A field rover has four wheel drives, each hung under a frame rail by one bracket. Design that bracket; four are needed a year, and one shape should suit every corner.

Datum: the wheel's axis and the rail's outer face.

- The rail's underside is 45 mm above the axis. Two M5 screws come down through it, 14 mm inboard of its outer face and 22 mm apart, centred over the axis.
- A bearing housing seats 8 mm outboard of the rail's face. It has a 34 mm spigot, 2.5 mm long, and three M5 screws on a 48 mm circle at 30, 150 and 270°.
- The same screws enter a gearmotor's feet on the inboard side. Within 45 mm of the axis, fore and aft, its casing rises to 34 mm above it, under the rail.
- An 82 mm mud cup closes against the inboard side, with three 2.9 mm tapping screws on a 71 mm circle at 205, 270 and 335°.
- Wheel load: 98 N up, 41 mm outboard of the housing's seat, and 59 N sideways at the ground, 103 mm below the axis.
- Mud, rain and stones.

One bent plate can do this: a wall between housing and gearmotor, and a foot under the rail. Laser cutting and a single bend suit four pieces.

The bend carries the most. The wheel's upward load gives 98 x 43 mm = 4.2 N m and the side load 59 x 146 mm = 8.6 N m, together 12.8 N m. With a neck 48 mm wide, 4 mm sheet has a modulus of 128 mm³ and sees 100 MPa. In 3 mm it would be 178 MPa, above the 160 or so that is the guaranteed yield of 5052-H32. So it is 4 mm, bent at a 6 mm inside radius.

Below the neck the wall widens to an 82 mm disc, which closes the mud cup. A 34.2 mm hole centres the spigot.

Only about 7 mm is left between the foot and the gearmotor, too little for a spanner. The foot therefore has 6.4 mm holes for clinch nuts, and the screws are turned from above. The plate is symmetrical about its upright centre line, so one shape fits all corners. It is painted.

The part in build123d (millimetres):

```python
"""Drive hanger. Z is the wheel's axis and points outboard, y points up; z = 0 is the wall's inboard face, 4 mm outboard of the rail's outer face.

HANGER_X and HANGER_SCREW_X count from the rover's centre line, BASE_Z and AXLE_Z from the ground.
"""

import math
from build123d import *

BASE_Z = 148
M5_HOLE = 5.5
TYRE_D = 206
AXLE_Z = TYRE_D / 2
HANGER_X, HANGER_T, HANGER_R, HANGER_NECK, HANGER_FOOT = 108, 4, 6, 48, 30
HANGER_SCREW_X, HANGER_SCREW_PITCH, HANGER_NUT_HOLE = 90, 22, 6.4  # for M5 clinch nuts
COVER_D = 82
COVER_SCREW_R = 35.5
COVER_SCREW_ANGLES = (205, 270, 335)
MOTOR_SCREW_R, MOTOR_SCREW_ANGLES = 24, (30, 150, 270)
SPIGOT_D = 34
CUT = Mode.SUBTRACT


def bosses(spots, d, ends, axis="Z", mode=Mode.ADD):
    """Cylinders along an axis; a spot gives the two other coordinates, in the order x, y, z."""
    middle = sum(ends) / 2
    centres = [{"X": (middle, a, b), "Y": (a, middle, b), "Z": (a, b, middle)}[axis] for a, b in spots]
    with Locations(*centres):
        Cylinder(d / 2, abs(ends[1] - ends[0]), rotation={"X": (0, 90, 0), "Y": (90, 0, 0), "Z": (0, 0, 0)}[axis], mode=mode)


def holes(spots, d, ends, axis="Z"):
    bosses(spots, d, ends, axis, CUT)


def both(size):
    return -size / 2, size / 2


def grid(centre, across, along=0):
    """The corners of a rectangle, or the ends of a line."""
    return sorted({(centre[0] + x, centre[1] + y) for x in both(across) for y in both(along)})


def circle(radius, angles, centre=(0, 0)):
    return [(centre[0] + radius * math.cos(math.radians(a)), centre[1] + radius * math.sin(math.radians(a))) for a in angles]


def outline(points, radius=0):
    """A sketch with straight sides, and rounded corners if a radius is given."""
    with BuildSketch() as sketch:
        with BuildLine():
            Polyline(*points, close=True)
        make_face()
        if radius:
            fillet(sketch.vertices(), radius)
    return sketch.sketch


def strip(points, t, r):
    """The section of a sheet, t thick, along a centre line that is bent at the inside radius r."""
    line = [Vector(*p) for p in points]
    ways = [(b - a).normalized() for a, b in zip(line, line[1:])]
    sides = [Vector(-w.Y, w.X) for w in ways]
    shifts = [s * (t / 2) for s in (sides[0], *((a + b) / (1 + a.dot(b)) for a, b in zip(sides, sides[1:])), sides[-1])]
    with BuildSketch() as section:
        add(outline([p - s for p, s in zip(line, shifts)] + [p + s for p, s in zip(line, shifts)][::-1]))
        for k in range(1, len(line) - 1):
            turn = math.copysign(1, ways[k - 1].cross(ways[k]).Z)
            for side, radius in ((turn, r), (-turn, r + t)):
                fillet(section.vertices().sort_by_distance(line[k] + shifts[k] * side)[0], radius)
    return section.sketch


top = BASE_Z - AXLE_Z
with BuildPart() as hanger:
    extrude(Plane.YZ * strip([(0, HANGER_T / 2), (top - HANGER_T / 2, HANGER_T / 2), (top - HANGER_T / 2, -HANGER_FOOT)], HANGER_T, HANGER_R), HANGER_NECK / 2, both=True)
    with BuildSketch():
        Circle(COVER_D / 2)
        with Locations((0, top)):
            Rectangle(HANGER_NECK, top, mode=CUT)
    extrude(amount=HANGER_T)
    holes([(0, 0)], SPIGOT_D + 0.2, (0, HANGER_T))
    holes(circle(MOTOR_SCREW_R, MOTOR_SCREW_ANGLES), M5_HOLE, (0, HANGER_T))
    holes(circle(COVER_SCREW_R, COVER_SCREW_ANGLES), 3.4, (0, HANGER_T))
    holes(grid((0, HANGER_SCREW_X - HANGER_X), HANGER_SCREW_PITCH), HANGER_NUT_HOLE, (top - HANGER_T, top), "Y")

result = hanger.part
```
